This bracket sets a swivel castor at the right height under the tail of a small robot's deck. With the origin at the pivot on top of the castor's plate, x forward, the deck's underside is 23.5 mm up. The plate is 31 x 38 mm with M3 holes at (±12, ±15). Two M3 screws come down through the deck at (-8.5, ±8), and they must find a thread, as a loose nut would be hard to hold there. Battery leads cross about 11 mm ahead of the pivot and 11 mm up. The wheel touches the floor 11.5 mm from the pivot, in any direction, and pushes up with 25 N. Castor and bracket are bolted together first, with the screws entering from above. Quantity: 3,000 a year.

A C-shaped channel, 39 mm wide, gives one face for the castor and one for the deck. It is laser cut from 1.5 mm aluminium 5052 and bent twice. The upright web is at the rear, so the front stays open for the battery leads.

The upper face has two 4.2 mm holes for self-clinching nuts, so the deck screws need no spanner. These holes are masked during powder coating, because the nuts must grip bare metal.

That face would cover the castor's rear screws. Two 6 mm holes above them let the 5.6 mm screw heads and the screwdriver through; the front screws lie in the open.

The worst case is the wheel swung forward. At the 6 mm holes the 25 N has a lever of 23.5 mm, and 27 mm of width remains, which gives 58 MPa against a yield of about 160 MPa.

The model, in build123d:

```python
"""Castor channel."""

from build123d import *

SIDES = (-1, 1)  # right, left
GRID = 8
SHEET = 1.5
BEND_R = 1.5
M3_HOLE = 3.4
CLINCH_HOLE = 4.2  # for a self-clinching nut M3; hole and seat are masked in coating, so that it goes into bare metal
TYRE_D = 75
AXLE_Z = TYRE_D / 2
CHASSIS_Z = AXLE_Z + 20  # its top, on which the deck lies
CASTOR_X = -87.5
CASTOR_H = 34
CASTOR_HOLES = [(x * 12, y * 15) for x in SIDES for y in SIDES]
CHANNEL_WEB, CHANNEL_TOP, CHANNEL_FOOT, CHANNEL_W, CHANNEL_R = -21, -3.5, 15.5, 39, 3  # x from the castor's pivot
CHANNEL_H = CHASSIS_Z - CASTOR_H
DRIVER_HOLES, DRIVER_HOLE = CASTOR_HOLES[:2], 6  # over the castor's rear screws
CHANNEL_SCREWS = [(-12 * GRID - CASTOR_X, side * GRID) for side in SIDES]

with BuildPart() as channel:
    with BuildSketch(Plane.XZ) as section:
        web = CHANNEL_WEB + SHEET
        Polygon((CHANNEL_FOOT, 0), (CHANNEL_WEB, 0), (CHANNEL_WEB, CHANNEL_H), (CHANNEL_TOP, CHANNEL_H), (CHANNEL_TOP, CHANNEL_H - SHEET), (web, CHANNEL_H - SHEET), (web, SHEET), (CHANNEL_FOOT, SHEET), align=None)
        fillet(section.vertices().group_by(Axis.X)[1], BEND_R)
        fillet(section.vertices().group_by(Axis.X)[0], BEND_R + SHEET)
    extrude(amount=CHANNEL_W / 2, both=True)
    fillet(channel.edges().filter_by(Axis.Z).filter_by_position(Axis.X, CHANNEL_TOP, CHANNEL_FOOT), CHANNEL_R)
    with Locations(*[(x, y, SHEET) for x, y in CASTOR_HOLES]):
        Hole(M3_HOLE / 2, SHEET)
    with Locations(*[(x, y, CHANNEL_H) for x, y in CHANNEL_SCREWS]):
        Hole(CLINCH_HOLE / 2, SHEET)
    with Locations(*[(x, y, CHANNEL_H) for x, y in DRIVER_HOLES]):
        Hole(DRIVER_HOLE / 2, SHEET)

result = channel.part
```
